This is the rear end of a hollow drive shaft in a robot's forearm, which turns at 2400 rpm with up to 24 N·m, in grease; 300 a year. From the rear face of its rear ball bearing (bore 40, width 7), a keyed gear of 40 mm bore sits at 7 to 27 mm, a lip seal for a 42 mm shaft at 108 to 115 mm, and the shaft's main tube (42 mm outside, with a socket 35 mm in bore and 21 mm deep) begins at 159 mm, while the gear's key is 8 mm wide, 5 mm high and 14 mm long, centred at 19 mm. Inside, a coupling 30 mm across turns separately at 15 to 67.5 mm, and a bearing of 32 mm outside diameter, put in from the rear, must end at 113 mm; outside, the shaft passes a 48 mm bore, and a fixed motor spigot ends 6 mm behind the datum.

Everything has to go on or in from the rear, so the diameters step that way. Outside, a 40 mm seat carries bearing and gear and ends at a 42 mm shoulder. The 42 mm part then runs on under the seal to the weld, 3 mm clear of the bore around it.

Inside, one 32 mm bore seats the inner bearing and clears the coupling by 1 mm a side. It narrows to 30 mm at 113 mm, which is the bearing's shoulder. That leaves a 4 mm wall at the gear, so the keyseat is only 2.5 mm deep and 1.5 mm of wall remains under it. The key carries 24 / 0.020 = 1200 N.

A spigot 20 mm long enters the main tube and centres it for welding. I turn the piece from quenched and tempered 42CrMo4 tube, since a bar would lose most of its weight as chips. This steel also lets the seal's track be hardened locally. Track and seats are ground after welding, which removes the weld's distortion.

The model, in FreeCAD:

```python
"""J5 tube hub. z = 0 is its rear end, 1 mm behind the rear face of the rear ball bearing, and z points forward."""

import FreeCAD as App
import Part
from FreeCAD import Vector

CHAMFER = 0.5  # lead-in on every seat and turned edge
SLIP = 0.02  # comes off a shaft or spigot that slides into its H7 seat
TIGHT = 0.012  # added to a shaft on which a bearing is pressed
WRIST_WHEEL_FACE = 16
J5_WHEEL_Z = 42
J5_TUBE_D = 42
J5_SPIGOT_D = 35
J5_STUB_BORE = 30
J5_SEAT_D = 40
J5_SHAFT_FROM = 30
J5_TUBE_FROM = 190
SPIGOT_L = 20
J6_SHAFT_FROM = 76
J6_BEARING_IN = 68
KEYS = {15: (5, 5, 3), 19: (6, 6, 3.5), 35: (10, 8, 5), 40: (8, 5, 2.5)}  # DIN 6885, by shaft: width, height, depth of the seat; the thin J5 tube takes a smaller, low key
BEARINGS = {"6005": (25, 47, 12), "6208": (40, 80, 18), "6804": (20, 32, 7), "6808": (40, 52, 7), "6812": (60, 78, 10), "6901": (12, 24, 6)}


def spin(section):
    """Revolves an (r, z) section about z."""
    face = Part.Face(Part.makePolygon(section + section[:1]))
    return face.revolve(Vector(0, 0, 0), Vector(0, 0, 1), 360)


def stepped(outside, inside, chamfer=CHAMFER):
    """The section of a turned piece. outside, inside: z, diameter, z, diameter, ... z from the bottom up. Outer corners are chamfered, a low step over its whole height."""
    def contour(steps):
        return [Vector(steps[k] / 2, 0, steps[k + side]) for k in range(1, len(steps), 2) for side in (-1, 1)]

    points, section = contour(outside) + contour(inside)[::-1], []
    for before, here, after in zip(points[-1:] + points, points, points[1:] + points[:1]):
        a, b = before - here, after - here
        step = abs(a.x + b.x)
        c = step if step < 1.15 * chamfer else min(chamfer, 0.4 * a.Length, 0.4 * b.Length)
        if a.cross(b).y > 0:
            section += [here + a.normalize() * c, here + b.normalize() * c]
        else:
            section.append(here)
    return [p for p, following in zip(section, section[1:] + section[:1]) if (following - p).Length > 1e-6]


def keyseat(shaft, z, length):
    """A closed seat for a parallel key on the +x side of a shaft, round z."""
    width, _, depth = KEYS[shaft]
    x, r = shaft / 2 - depth, width / 2
    low, high = z - length / 2, z + length / 2
    profile = Part.Wire([
        Part.Arc(Vector(x, -r, low + r), Vector(x, 0, low), Vector(x, r, low + r)).toShape(),
        Part.LineSegment(Vector(x, r, low + r), Vector(x, r, high - r)).toShape(),
        Part.Arc(Vector(x, r, high - r), Vector(x, 0, high), Vector(x, -r, high - r)).toShape(),
        Part.LineSegment(Vector(x, -r, high - r), Vector(x, -r, low + r)).toShape(),
    ])
    return Part.Face(profile).extrude(Vector(depth + 1, 0, 0))


PILOT_BORE = BEARINGS["6804"][1]
J5_HUB_L = J5_TUBE_FROM - J5_SHAFT_FROM
J5_HUB_STEPS = ((0, J5_SEAT_D + TIGHT, J5_WHEEL_Z + WRIST_WHEEL_FACE - J5_SHAFT_FROM, J5_TUBE_D, J5_HUB_L, J5_SPIGOT_D - SLIP, J5_HUB_L + SPIGOT_L),
                (0, PILOT_BORE, J6_SHAFT_FROM + J6_BEARING_IN - J5_SHAFT_FROM, J5_STUB_BORE, J5_HUB_L + SPIGOT_L))
J5_HUB_KEY = (J5_WHEEL_Z + WRIST_WHEEL_FACE / 2 - J5_SHAFT_FROM, 14)  # middle, length

part = spin(stepped(*J5_HUB_STEPS))
part = part.cut(keyseat(J5_SEAT_D, *J5_HUB_KEY))

result = part
Part.show(result)
```
